- Keeps leaked propane away from a chiller's mains parts; 1,500 a year.
- Mounts behind a 1 mm steel wall that has an access window. Datum: box centre, seen from the front; (right, up), depth behind the wall, mm.
- Wall nuts, M4: (±55, ±100.5). Sponge seal between, 3 mm thick, to be squeezed to 2.
- Power board, 160 × 100, centred at (0, 37), screws at (±74, ±44) from its centre, rear face at depth 40.5.
- Earth bar, 58 × 6.5, at (14, −71), screws ±23 from its middle, same depth.
- Cut-out fixed to the wall at (−40, −71), 38 × 34 and 30 deep.
- Cables leave backward through M12 glands at (60, −71), (66, −33), (38, −33), (10, −33) and (−18, −33); a capillary through a 22 mm grommet at (−60, −33).
- An insulated tank stands 56 behind the wall. Its underside is 4 below the box centre; the glands and cables pass beneath it.
- Cables may be pulled.

A gas barrier with few joints suggests one deep tub, open only toward the wall. I mould it in flame-retardant PC-ABS V0 with 2.5 mm walls.

Inside it measures 168 × 184 mm at the mouth. The sides draft 1.5°, which still leaves 3 mm beside the board at its depth. The tub is 47 mm deep; with 2 mm of squeezed seal it ends 49 mm behind the wall, 7 mm clear of the tank's insulation.

The flange, 186 × 214 mm, presses the seal. Round its four screw holes stand 2 mm pads, so tightening stops at the right squeeze and cannot bow the flange further.

Board and earth bar sit on 6.5 mm bosses, 6 mm off the floor. Six tapered pegs round the earth bar guide it onto its bosses. Gland holes are 12.2 mm through the flat floor, where the glands seal squarely and take the cables' pull.

The model, in build123d:

```python
"""Mains box.

The model's origin is the middle of the flange's sealing face, 2 mm behind the wall.
Seen from the front, x points left, y up and z backward.
BOX_AT, POWER, EARTH_BAR, BOX_GLANDS and BOX_GROMMET are places (right, up) from the
chiller's middle at ground level; inside() turns them into the model's.
POWER_W counts from the wall's front face, negative backward.
"""

from math import radians, tan
from build123d import *

SKIN = 1
M4_CLEAR = 4.5
POWER = (40, 235)
POWER_W = -41.5
POWER_SCREWS = [(u, v) for u in (-74, 74) for v in (-44, 44)]
BOX_AT, BOX, BOX_FLANGE, BOX_D, BOX_WALL = (40, 198), (168, 184), (186, 214), 47, 2.5
BOX_SCREWS = [(u, v) for u in (-55, 55) for v in (-100.5, 100.5)]
SQUEEZED = 2
SPACER_D = 7
SLIP = 0.2
TRUNK_Z = 165
BOX_GLANDS = [(100, 127)] + [(106 - 28 * k, TRUNK_Z) for k in range(4)]  # supply, fan, compressor, pump, heater
CABLE_GLAND = 12
BOX_GROMMET = (-20, TRUNK_Z)
GROMMET_HOLE = 22
EARTH_BAR = (54, 127)
EARTH_BAR_SCREWS = [(-23, 0), (23, 0)]
EARTH_BAR_L = 58
EARTH_BAR_W = 6.5
PEG_D, PEG_H, PEG_OFF = 2, 3, 1.3  # tapered pegs round the earth bar lead it onto its bosses
PEGS = [(s * (EARTH_BAR_L / 2 + PEG_OFF), 0) for s in (-1, 1)] + [(u, s * (EARTH_BAR_W / 2 + PEG_OFF)) for u in (-10.5, 10.5) for s in (-1, 1)]
CUT = Mode.SUBTRACT
LOW = (Align.CENTER, Align.CENTER, Align.MIN)
X = Vector(1, 0, 0)
Z = Vector(0, 0, 1)


def rod(d, z0, z1, mode=Mode.ADD, draft=0):
    """A round from z0 to z1 that is d across at z0 and narrows from there by its draft."""
    with Locations(Plane((0, 0, z0), x_dir=X, z_dir=Z * (z1 - z0))):
        if draft:
            Cone(d / 2, d / 2 - abs(z1 - z0) * tan(radians(draft)), abs(z1 - z0), align=LOW, mode=mode)
        else:
            Cylinder(d / 2, abs(z1 - z0), align=LOW, mode=mode)


def holes(d, places, plane=Plane.XY, reach=3):
    with Locations(plane), Locations(*places):
        Cylinder(d / 2, 2 * reach, mode=CUT)


def level(part, z):
    """The edges at height z."""
    return part.edges().filter_by_position(Axis.Z, z - 0.01, z + 0.01)


def roots(part, z):
    """The edges at which walls rise from a flange whose top is at height z."""
    return [edge for wall in part.faces() if wall.center().Z > z + 1 for edge in level(wall, z)]


def inside(places, origin=(0, 0)):
    return [(BOX_AT[0] - origin[0] - u, origin[1] + v - BOX_AT[1]) for u, v in places]

board_z = -POWER_W - SKIN - SQUEEZED
with BuildPart() as box:
    with BuildSketch():
        RectangleRounded(*BOX_FLANGE, 8)
    extrude(amount=BOX_WALL)
    for grow, mode in ((BOX_WALL, Mode.ADD), (0, CUT)):
        with BuildSketch():
            RectangleRounded(BOX[0] + 2 * grow, BOX[1] + 2 * grow, 5 + grow)
        tub = extrude(amount=BOX_D - BOX_WALL + grow, taper=1.5, mode=Mode.PRIVATE).solid()
        add(tub.fillet(BOX_WALL / 2 + grow, tub.edges().group_by(Axis.Z)[-1]), mode=mode)
    fillet(roots(box, BOX_WALL), BOX_WALL / 2)
    with Locations(*inside(POWER_SCREWS, POWER), *inside(EARTH_BAR_SCREWS, EARTH_BAR)):
        rod(6.5, board_z, BOX_D - BOX_WALL, draft=-1)
        rod(2.3, board_z, BOX_D - BOX_WALL, CUT)
    with Locations(*inside(PEGS, EARTH_BAR)):
        rod(PEG_D, board_z - PEG_H, BOX_D - BOX_WALL, draft=-3)
    with Locations(*BOX_SCREWS):
        rod(SPACER_D, 0, -SQUEEZED)
    holes(M4_CLEAR, BOX_SCREWS)
    holes(GROMMET_HOLE, inside([BOX_GROMMET]), Plane.XY.offset(BOX_D))
    holes(CABLE_GLAND + SLIP, inside(BOX_GLANDS), Plane.XY.offset(BOX_D))

result = box.part
```
